Design the outboard end of a gearbox's output shaft: it carries a robot car's wheel and turns it. Measure outward from the middle of the gearbox.

The housing's ABS wall, from 8.2 to 9.7 mm, has a 5.6 mm bore for it, with a 0.3 mm lead-in at its inner end, and must also stop it from moving outward. The wheel follows a common pattern: its hub starts at 10.5 mm, and its socket, 5.45 mm round with flats 3.55 mm apart, has its floor at 18.6 mm. The flats are 8.5 mm long.

Torque comes from a steel axle on the same line, 3 mm round up to 2.2 mm and from there 2.3 mm square to 8.8 mm. A gear that idles on the round part ends at 2.0 mm. Another gear's rim passes 3.2 mm from the axis, between 3.9 and 5.3 mm out.

At worst the wheel puts 25 N across the shaft at 27.3 mm, and 0.11 N m through it. 80,000 a year, greased.

It is journal, wheel seat and coupling at once, so one acetal moulding is cheapest, and acetal runs well in the ABS bore.

The journal is 5.4 mm. A thrust collar of 7 mm ends at 8.0 mm, which gives 0.2 mm of end play against the wall and stays clear of the passing gear.

The wheel's overhang tries to lever the shaft off its axle. The hub therefore reaches in to 2.2 mm, and the square socket is 6.6 mm deep. It ends at 8.8 mm, in the full round, 1.3 mm before the flats start. Its corners are rounded to 0.3 mm against cracks, and two light crush ribs take up the play.

The weakest section is where the flats begin, at 10.1 mm: 25 N x 17.2 mm on 9.5 mm³ is 45 MPa, against a yield of about 65. A 0.4 mm radius eases that step. A small core hole in the tip thins the plastic beyond it.

The model, in OpenSCAD:

```openscad
// Wheel shaft. The outboard shaft end. Its hub reaches in to the gear that idles on the axle, so that a long socket takes the wheel's overhang.

$fn = 96;

PIN_DRAFT = 0.6;
PIN_LEAN = tan(PIN_DRAFT);
LEAD_IN = 0.3;
ROOT_R = 0.4;                   // inside corners of the mouldings
SNUG = 0.05;
CASE_HALF = 9.5;
CASE_WALL = 1.3;
CASE_FLOOR = CASE_HALF - CASE_WALL;
END_PLAY = 0.2;
THRUST_D = 7;
AXLE_SQUARE = 2.3;
SOCKET_R = 0.3;
AXLE_GRIP = 0.03;               // light ribs, since the housing's wall keeps the shaft on its axle
AXLE_RIB_R = 0.4;
WHEEL_SOCKET = [2.2, 8.8];
SHAFT_D = 5.4;                  // TT gear motor shaft
SHAFT_FLATS = 3.5;
SHAFT_FLAT_L = 8.5;
SHAFT_TIP = 18.6;
SHAFT_CORE_D = 1.7;
SHAFT_CORE_L = 5;
eps = 0.01;

mouth = WHEEL_SOCKET[0];
floor_z = WHEEL_SOCKET[1];
collar = CASE_FLOOR - END_PLAY;


// The root radius between a level at z and a wall at x, from the level up to the wall.
function root(x, z) = [for (a = [270:-5:180]) [x + ROOT_R * (1 + cos(a)), z + ROOT_R * (1 + sin(a))]];


// Hub, thrust collar and journal, with the core in the tip.
module turned() {
    under = collar - CASE_WALL;
    rotate_extrude()
        polygon(concat(
            [[0, mouth],
             [SHAFT_D / 2, mouth],
             [SHAFT_D / 2 + (under - mouth) * PIN_LEAN, under],
             [THRUST_D / 2, under],
             [THRUST_D / 2, collar]],
            root(SHAFT_D / 2, collar),
            [[SHAFT_D / 2, SHAFT_TIP - LEAD_IN],
             [SHAFT_D / 2 - LEAD_IN, SHAFT_TIP],
             [SHAFT_CORE_D / 2, SHAFT_TIP],
             [SHAFT_CORE_D / 2 - 0.1, SHAFT_TIP - SHAFT_CORE_L],
             [0, SHAFT_TIP - SHAFT_CORE_L]]));
}


// What the flats take off the shaft, with the lead-in at the tip.
module flats() {
    y = SHAFT_FLATS / 2;
    z = SHAFT_TIP - SHAFT_FLAT_L;
    // the flats run out into the shoulder with a radius
    for (side = [0, 1])
        mirror([0, side, 0])
            rotate([90, 0, 90])
                linear_extrude(2 * SHAFT_D, center = true)
                    polygon(concat(
                        [[SHAFT_D, z]],
                        root(y, z),
                        [[y, SHAFT_TIP - LEAD_IN],
                         [y - LEAD_IN - eps, SHAFT_TIP + eps],
                         [SHAFT_D, SHAFT_TIP + eps]]));
}


// The square socket for the axle.
module socket() {
    corner = (AXLE_SQUARE + SNUG) / 2 - SOCKET_R;
    rib_x = AXLE_SQUARE / 2 + AXLE_RIB_R - AXLE_GRIP;
    difference() {
        union() {
            translate([0, 0, mouth - eps])
                linear_extrude(floor_z - mouth + eps)
                    offset(r = SOCKET_R)
                        square(2 * corner, center = true);
            // lead-in at the mouth
            hull()
                for (x = [-corner, corner], y = [-corner, corner])
                    translate([x, y, mouth - eps])
                        cylinder(r1 = SOCKET_R + LEAD_IN + eps, r2 = SOCKET_R, h = LEAD_IN + eps);
        }
        // two crush ribs take up the play; the axle stops on the floor
        for (x = [-rib_x, rib_x])
            translate([x, 0, mouth + 2 * LEAD_IN])
                cylinder(r = AXLE_RIB_R, h = floor_z - mouth - 2 * LEAD_IN + eps);
    }
}


difference() {
    turned();
    flats();
    socket();
}
```
